One shape must serve as both jaws of a sprue gripper, the second turned over. Datum is the pivot, jaw shut: x toward the tip, y away from the other jaw.

- Pivot: a 7.96 mm shaft between plates 20 mm apart, which end at x = 6.8.
- The gripper's middle plane: y = −6.5.
- Drive pin: 3.96 mm, at x −22, y 16, between links 10.3 mm apart.
- Fixed stop post: 10 mm diameter, at x −11, y −6.5. The jaw opens 20 degrees and must touch the post only a little beyond that.

It holds plastic sprues of 4 to 12 mm and must open 25 mm at the tips. Reach no further than x = 50. The pin pushes with 259 N, which makes 6.9 N m at the pivot, every 10 seconds for years. Hot plastic, dust and release spray. 10,000 a year.

The sprue has to be bitten, so the pad carries pyramids 0.8 mm high at 1.5 mm pitch. Cutting over 200 of them into 10,000 jaws would cost too much. Investment casting in steel brings them with the cranked arm; then the gates are milled off and the bosses faced and reamed. Nickel plating resists the spray.

The pad is 30 × 22.5 mm and starts at x = 11, clear of the plates, so it can be wider than their gap. A rib 10 mm wide stiffens its back. The tooth columns lie a quarter pitch off the middle, so the turned-over jaw's teeth fall between them. A 2 mm radius relief across the pad shuts to 3.3 mm and holds the smallest sprue.

The hub is 19.7 mm long and the pin boss 10 mm. The arm between them is 6 mm thick and blended into both with 1.5 mm radii. Its inner edge runs past the hub 5.5 mm from the pivot without a notch, because it carries the tension of every grip.

The model, in CadQuery:

```python
"""Jaw."""

from math import atan, degrees, hypot
import cadquery as cq

LEAD_IN = 0.3
PIVOT_Y = 6.5
SHAFT_D = 8
ARM_T, ARM_EDGE, BOSS_BLEND = 6, 0.8, 1.5
HUB_D, HUB_L = 10.5, 19.7
KNEE, KNEE_D, KNEE_L = (-22, 16), 7.5, 10
ARM_BACK = [(17.5, 0), (2.5, 4), (-20.5, 18)]
ARM_BELLY = [(-23, 14), (-8, 0.8), (-4, -4.5), (-1.5, -5.5)]  # stops on the spacer post, carries the tension round the hub and clears the other jaw
PAD_X, PAD_L, PAD_W, PAD_T = 11, 30, 22.5, 4.5
PAD_CORNER, PAD_HEEL, PAD_EDGE = 4.5, 1, 0.6
RIB_L, RIB_W, RIB_H, RIB_EDGE = 28, 10, 2, 0.8
TOOTH_PITCH, TOOTH_FOOT, TOOTH_TIP, TOOTH_H = 1.5, 1.45, 0.15, 0.8
SPRUE_ROWS, SPRUE_R = (3, 4, 5), 2  # rows of teeth that give way to the round relief
PIN_D = 4
TOOTH_FLANK = degrees(atan((TOOTH_FOOT - TOOTH_TIP) / 2 / TOOTH_H))
TOOTH_ROOT = TOOTH_H * (TOOTH_FOOT - TOOTH_PITCH / 2) / (TOOTH_FOOT - TOOTH_TIP)  # below the gripper's middle plane, where meshed teeth are half a pitch wide


def tooth_places():
    """(x, z) of every tooth that stands wholly on the pad. The columns lie a quarter pitch off the middle,
    so the teeth of the other jaw, which is turned over, fall between them: empty jaws meet flank on flank, with their points free."""
    rows, columns = round(PAD_L / TOOTH_PITCH), round(PAD_W / TOOTH_PITCH) - 1
    grid = [((row + 0.5) * TOOTH_PITCH, (column + 0.75) * TOOTH_PITCH - PAD_W / 2) for row in range(rows) if row not in SPRUE_ROWS for column in range(columns)]

    def inside(from_end, z, corner):
        reach = TOOTH_FOOT / 2 + corner
        return hypot(max(reach - from_end, 0), max(abs(z) + reach - PAD_W / 2, 0)) < corner

    return [(PAD_X + x, z) for x, z in grid if inside(x, z, PAD_HEEL) and inside(PAD_L - x, z, PAD_CORNER)]


def jaw_arm():
    """Neck and cranked tail, blended into the hub and the knee boss."""
    arm = (
        cq.Workplane("XY")
        .workplane(offset=-ARM_T / 2)
        .polyline([*ARM_BACK, *ARM_BELLY, (ARM_BACK[0][0], ARM_BELLY[-1][1])])
        .close()
        .extrude(ARM_T)
        .faces("|Z")
        .edges()
        .fillet(ARM_EDGE)
    )
    for (x, y), d, length in ((KNEE, KNEE_D, KNEE_L), ((0, 0), HUB_D, HUB_L)):

        def at_foot(edge):
            """Whether the edge is one where the boss meets the arm."""
            return all(
                abs(hypot(p.x - x, p.y - y) - d / 2) < 1e-3 and abs(p.z) < ARM_T / 2 + 1e-3
                for p in edge.positions([0, 0.5, 1])
            )

        boss = cq.Workplane("XY", origin=(x, y, 0)).cylinder(length, d / 2)
        arm = arm.union(boss).edges().filter(at_foot).fillet(BOSS_BLEND)
    return arm


tooth_roots = cq.Workplane("XZ").workplane(offset=PIVOT_Y - TOOTH_ROOT)
pad_back = cq.Workplane("XZ").workplane(offset=PIVOT_Y - PAD_T)
arm = jaw_arm()
pad = (
    tooth_roots.center(PAD_X + PAD_L / 2, 0)
    .rect(PAD_L, PAD_W)
    .extrude(TOOTH_ROOT - PAD_T)
    .edges("|Y and >X")
    .fillet(PAD_CORNER)
    .edges("|Y and <X")
    .fillet(PAD_HEEL)
)
rib = (
    pad_back.center(PAD_X + RIB_L / 2, 0)
    .rect(RIB_L, RIB_W)
    .extrude(-RIB_H)
    .edges("|Y and >X")
    .fillet(2 * RIB_EDGE)
)
rib_box = cq.selectors.BoxSelector(
    (PAD_X + PAD_HEEL, PAD_T - PIVOT_Y - 0.1, -RIB_W / 2 - 0.1),
    (PAD_X + RIB_L + 0.1, PAD_T - PIVOT_Y + RIB_H + 0.1, RIB_W / 2 + 0.1),
)
jaw = (
    pad.union(rib)
    .edges(rib_box)
    .edges("not |Y")
    .fillet(RIB_EDGE)  # the rib's foot and top
    .faces(">X")
    .edges(">Y")
    .fillet(PAD_EDGE)  # runs on all round the back
    .union(arm)
)
for centre, d, length in (((0, 0), SHAFT_D, HUB_L), (KNEE, PIN_D, KNEE_L)):
    for plane, side in (("XY", 1), ("YX", -1)):
        end = cq.Workplane(plane, origin=(*centre, side * length / 2))
        jaw = jaw.copyWorkplane(end).cskHole(d, d + 2 * LEAD_IN, 90)

# round relief: it shuts to 3.3, so it clamps a 4 mm sprue
relief = cq.Workplane("XY", origin=(PAD_X + (SPRUE_ROWS[1] + 0.5) * TOOTH_PITCH, TOOTH_ROOT - TOOTH_H - PIVOT_Y, PAD_W))
jaw = jaw.copyWorkplane(relief).hole(2 * SPRUE_R)

teeth = tooth_roots.pushPoints(tooth_places()).rect(TOOTH_FOOT, TOOTH_FOOT).extrude(TOOTH_H, taper=TOOTH_FLANK)
result = jaw.union(teeth)
```
